The forearm hangs from the elbow on two parallel plates, one each side of the middle. I need that plate, 100 a year. Datum: the elbow pivot, with the forearm hanging down.

- Pivot: a pressed-in flanged bush, 18 mm outside and 12 mm long, on a 16 mm pin.
- Actuator pin, 12 mm: 33 mm forward, 94 mm up. The actuator is rated at 1,500 N and pulls with up to 1,900 N at its peak, shared by both plates.
- Forearm, by M5 screws from outside: forward/down 47.1/58, 54/107 and 60.9/156 mm.
- Two 8 mm locating pins, which carry the torque: 49.1/71.8 and 58.9/142.2 mm.

Across, the plate has from 12 mm (the actuator's eye) to 20.5 mm from the middle; the bush's flange lies outside that. It swings through about 100°, slowly, in dry dust.

The plate is a lever: the actuator pulls at the top, and the forearm resists at the bottom. Half of 1,900 N at 99.6 mm is 95 N m. At the upper locating pin the plate is 61 mm wide and 8 mm thick, and the stress is about 95,000 / 4,700 mm³ = 20 MPa, low for 6061-T6. The 8 mm thickness nearly fills the room beside the actuator's eye and gives bush and pins a proper seat.

The outline is laser-cut and wraps the holes: 24 mm radius round the pivot, 20 round the actuator pin, 8 round the lowest screw. The front edge runs nearly straight from 50 mm above the pivot down to the lowest screw.

Laser edges are too rough for fits, so the 18, 12 and 8 mm holes are reamed in one jig, which keeps their spacing. The two 8 mm pins, 71 mm apart, take the torque at about 1.3 kN each. The three M5 threads only clamp.

The part in build123d (millimetres):

```python
"""Spine: one of the two plates that the forearm hangs from.

The elbow pivot is at y = z = 0, forward is -y and up is +z. x runs through the thickness from one face of the plate, not from the middle between the plates.
"""

import math
from build123d import *

X = Vector(1, 0, 0)
CUT = Mode.SUBTRACT
STANDING = (Align.CENTER, Align.CENTER, Align.MIN)
PLATE = 8
EDGE = 0.5  # chamfer on the reamed holes
BUSH_D = 18
RAM_PIN_D = 12
LEVER_PIN = (-33, 94)
SPINE_MID, SPINE_LEAN = (-54, -107), 8  # the row of screws and pins that holds the forearm on its spines
SPINE_SCREW_AT, SPINE_PIN_AT, SPINE_PIN_D = (49.5, 0, -49.5), (35.5, -35.5), 8  # along it
SPINE_SCREWS, SPINE_PINS = ([(SPINE_MID[0] + s * math.sin(math.radians(SPINE_LEAN)), SPINE_MID[1] + s * math.cos(math.radians(SPINE_LEAN))) for s in row]
                            for row in (SPINE_SCREW_AT, SPINE_PIN_AT))


def along(at, way):
    """A place whose z points the given way."""
    return Plane(at, z_dir=way).location


def on_x(x, points):
    return [(x, y, z) for y, z in points]


def boss(points, way, d, length, mode=Mode.ADD):
    with Locations(*[along(at, way) for at in points]):
        Cylinder(d / 2, length, align=STANDING, mode=mode)


def bore(points, way, d, depth):
    boss(points, way, d, depth, CUT)


def ream(points, way, d, depth, through=True):
    """A fitting hole, with a lead-in at each mouth."""
    bore(points, way, d, depth)
    for start, into in [(0, way), (depth, -way)][:1 + through]:
        with Locations(*[along(Vector(at) + start * way, into) for at in points]):
            Cone(d / 2 + EDGE, d / 2 - EDGE, 2 * EDGE, align=STANDING, mode=CUT)


def circles(points, d, mode=CUT):
    with Locations(*points):
        Circle(d / 2, mode=mode)


def wrap(discs):
    """The taut outline round discs (u, v, radius), given anticlockwise."""
    turns = [math.atan2(b[1] - a[1], b[0] - a[0]) - math.acos((a[2] - b[2]) / math.dist(a[:2], b[:2]))
             for a, b in zip(discs, discs[1:] + discs[:1])]
    rim = lambda disc, turn: (disc[0] + disc[2] * math.cos(turn), disc[1] + disc[2] * math.sin(turn))
    with BuildSketch(mode=Mode.PRIVATE) as shape:
        with BuildLine():
            for k, disc in enumerate(discs):
                come, go = turns[k - 1], turns[k]
                ThreePointArc(rim(disc, come), rim(disc, come + (go - come) % math.tau / 2), rim(disc, go))
                Line(rim(disc, go), rim(discs[(k + 1) % len(discs)], go))
        make_face()
    add(shape.sketch)


with BuildPart() as spine:
    with BuildSketch(Plane.YZ):
        wrap([(*SPINE_SCREWS[-1], 8), (0, 0, 24), (*LEVER_PIN, 20), (-62, 50, 10)])
        circles(SPINE_SCREWS, 5)
    extrude(amount=PLATE)
    for points, d in (([(0, 0)], BUSH_D), ([LEVER_PIN], RAM_PIN_D), (SPINE_PINS, SPINE_PIN_D)):
        ream(on_x(0, points), X, d, PLATE)

result = spine.part
```
